A servo horn tilts a quadcopter's camera head through this link. Both ends turn in plain 1.25 mm eyes whose axes are parallel and 33.6 mm apart. The horn is 1.5 mm thick at its eye and the head's lever 2 mm, and their middles lie in one plane.

The link can be fitted only from the aircraft's left. On the right of that plane the deck's edge leaves 3.2 mm free; on the left there is open space. Play shows directly as a shaking picture, so keep it small.

When the head is jammed near its lowest position, the servo can push or pull with 31 N. The link must not take a set from that, nor come out in flight. One per aircraft, 6,000 a year.

Wire of 1.2 mm fits the 1.25 mm eyes with 0.05 mm of play, and one bent piece needs no joints of its own. It is a shallow U: two parallel legs enter the eyes from the left, and the run between them lies 3.2 mm outside the eyes' plane.

That offset comes from the bends. Hard spring wire wants an inside radius of about 1.5 diameters, here 1.8 mm, and the legs should be straight where they turn in the eyes. They are, but for the outermost 0.2 mm of the lever's eye: there the bend has begun, and strays by 0.01 mm, well within the play. The price is bending: 31 x 3.2 = 99 N mm on a section modulus of 0.17 mm³ gives about 590 MPa. Stainless 301 spring wire yields near 1,300 MPa, so it springs back.

The legs run 2.7 mm past the eyes' plane, which stays clear of the deck and leaves room for a short sleeve crimped on each end. Their tips are chamfered 0.2 mm to enter the eyes.

CAD program (CadQuery, mm):

```python
"""Pushrod. Along x, with a straight leg at each end; the eyes lie at y = 0."""

import math
import cadquery as cq

EDGE = 0.2
TILT_Y, TILT_Z = -202, 58
LEVER_Y = 1.5
LEVER_PIN_Z = 23.5
LEVER_PIN = (LEVER_Y, LEVER_PIN_Z)
SERVO_X, SERVO_Y, SERVO_Z = 6.5, -167, 68.5
SERVO_UP = 6.8
SERVO_COLLAR = 4
SPLINE_H = 3
HORN_T = 1.5
HORN_PIN = 16
ROD_D = 1.2
ROD_STEP = 3.2
ROD_BEND = 2.4
ROD_TAIL = 2.7
HORN_TOP = SERVO_UP + SERVO_COLLAR + SPLINE_H + 1.2
ROD_X = SERVO_X + HORN_TOP - HORN_T / 2
HORN_EYE = (ROD_X, SERVO_Y, SERVO_Z + HORN_PIN)
LEVER_EYE = (ROD_X, TILT_Y + LEVER_PIN[0], TILT_Z + LEVER_PIN[1])
ROD_L = math.dist(HORN_EYE, LEVER_EYE)

path = (
    cq.Workplane("XY")
    .moveTo(0, -ROD_TAIL)
    .lineTo(0, ROD_STEP - ROD_BEND)
    .tangentArcPoint((ROD_BEND, ROD_STEP), relative=False)
    .lineTo(ROD_L - ROD_BEND, ROD_STEP)
    .tangentArcPoint((ROD_L, ROD_STEP - ROD_BEND), relative=False)
    .lineTo(ROD_L, -ROD_TAIL)
    .wire()
)

rod = (
    cq.Workplane("XZ")
    .workplane(offset=ROD_TAIL)
    .circle(ROD_D / 2)
    .sweep(path)
    .faces("<Y")
    .edges()
    .chamfer(EDGE)
)

result = rod
```
